This double gear is the reduction step used throughout a robot vacuum, four times in the wheel drives and once in the roller drive, so 1.5 million are needed a year. It turns freely on a fixed 3 mm steel pin with 9.3 mm of axial room; a 12-tooth pinion, module 0.7 with a profile shift of +0.3, drives it at a centre distance of 20.3 mm, and it drives either a 46-tooth wheel with −0.3 shift, 4 mm wide or 4.4 mm at the worst load, at the same distance, or a 22-tooth unshifted idler at 12.1 mm. The worst load is 0.21 N·m when a drive wheel wedges, a quarter of that in steady use, at up to 2,100 rpm, greased and shut in a case.

Acetal runs well on steel and against itself with a little grease, and moulding gives both sets of teeth in one shot. That matters at 1.5 million a year.

The centre distances call for 46 teeth on the driven side and 12 on the driving side. Twelve standard teeth would be undercut at the root, so they are shifted outward by 0.3 and the large wheel inward by the same amount, which leaves the 20.3 mm unchanged.

The small gear is 5 mm wide and the large one 4 mm, 9 mm in all, so 0.3 mm of play remains in the tightest place. At 0.21 N·m the small teeth carry 50 N, about 54 MPa over 4.4 mm of face with a form factor of 0.3. That is bearable for a jam, and steady use is near 13 MPa.

A bore of 3.12 mm runs on the pin and leaves 2 mm of material under the small teeth. Recesses 1 mm deep on both faces thin the large wheel's web to 2 mm, so it cools evenly.

CAD program (CadQuery, mm):

```python
"""Cluster gear."""

import math
import cadquery as cq

MODULE = 0.7
PINION = 12
WHEEL_TEETH = 46
SHIFT = 0.3
GEAR_W, PINION_W, PIN = 4, 5, 3


def polar(r, angle):
    return r * math.cos(math.radians(angle)), r * math.sin(math.radians(angle))


def gear(teeth, shift=0.0, z=0):
    """Involute teeth of 20 degrees with backlash, the first on +x."""
    pitch = MODULE * teeth / 2
    base, tip, root = pitch * math.cos(math.radians(20)), pitch + MODULE * (0.95 + shift), pitch - MODULE * (1.25 - shift)
    involute = lambda r: math.tan(math.acos(base / r)) - math.acos(base / r)
    thick = MODULE * (math.pi / 2 + 2 * shift * math.tan(math.radians(20))) - 0.06
    half = lambda r: math.degrees(thick / 2 / pitch + involute(pitch) - involute(max(r, base)))
    outline = cq.Workplane("XY", origin=(0, 0, z)).moveTo(*polar(root, -half(root)))
    for k in range(teeth):
        a = 360 * k / teeth
        rise, fall = ([polar(r, a + way * half(r)) for r in (base, (base + tip) / 2, tip)] for way in (-1, 1))
        foot, next_foot = polar(root, a + half(root)), polar(root, a + 360 / teeth - half(root))
        outline = (
            outline.lineTo(*rise[0])
            .threePointArc(rise[1], rise[2])
            .lineTo(*fall[2])
            .threePointArc(fall[1], fall[0])
            .lineTo(*foot)
            .lineTo(*next_foot)
        )
    return outline.close()


recess = cq.Workplane("XY").circle(26 / 2).circle(10.6 / 2).extrude(1)

result = (
    gear(WHEEL_TEETH, -SHIFT)
    .extrude(GEAR_W)
    .cut(recess)
    .cut(recess.translate((0, 0, GEAR_W - 1)))
    .union(gear(PINION, SHIFT, GEAR_W).extrude(PINION_W))
    .faces(">Z")
    .workplane(origin=(0, 0, 0))
    .hole(PIN + 0.12)
)
```
